Needed: 400 a year of the piece that keeps two ball bearings apart on the swivel stem of a mower's caster.

The stem is 24.98 mm in diameter and upright. Both bearings are 25 × 52 × 15 mm, and their inner rings have a shoulder of about 33.6 mm diameter. The outer rings sit against shoulders in a sleeve that are 92 mm apart, and the sleeve's bore between them is 46 mm.

- An M16 nut on top clamps both inner rings through this piece with up to 20 kN.
- It turns with the stem and must not touch the sleeve or the bearing seals.
- It is slid on by hand after the lower bearing.
- The room is capped, but damp can get in.

Only the inner rings may be touched, so the piece is a plain tube of 32 mm outside, under their 33.6 mm shoulders and well clear of the 46 mm bore. Inside it has 25.3 mm, which slips over the stem by hand.

Its length is 92 mm, the same as the distance between the outer rings' shoulders. A shorter one would let the nut pull the inner rings together and load the balls sideways, so any tolerance should go to the long side.

All edges have 0.5 mm chamfers. They leave an end face from 26.3 to 31 mm, or 211 mm², which bears 20,000 / 211 = 95 MPa. Mild steel S235 is enough for that.

I have it turned, because both end faces must be square to the bore. Zinc plating keeps off the damp.

The model, in CadQuery:

```python
"""Stem spacer."""

import cadquery as cq

SLEEVE_LOW = 304
SWIVEL_BEARINGS = (SLEEVE_LOW, 411)

outside = 32
bore = 25.3
length = SWIVEL_BEARINGS[1] - SWIVEL_BEARINGS[0] - 15
edge = 0.5

result = (
    cq.Workplane("XY")
    .circle(outside / 2)
    .circle(bore / 2)
    .extrude(length)
    .edges("%CIRCLE")
    .chamfer(edge)
)
```
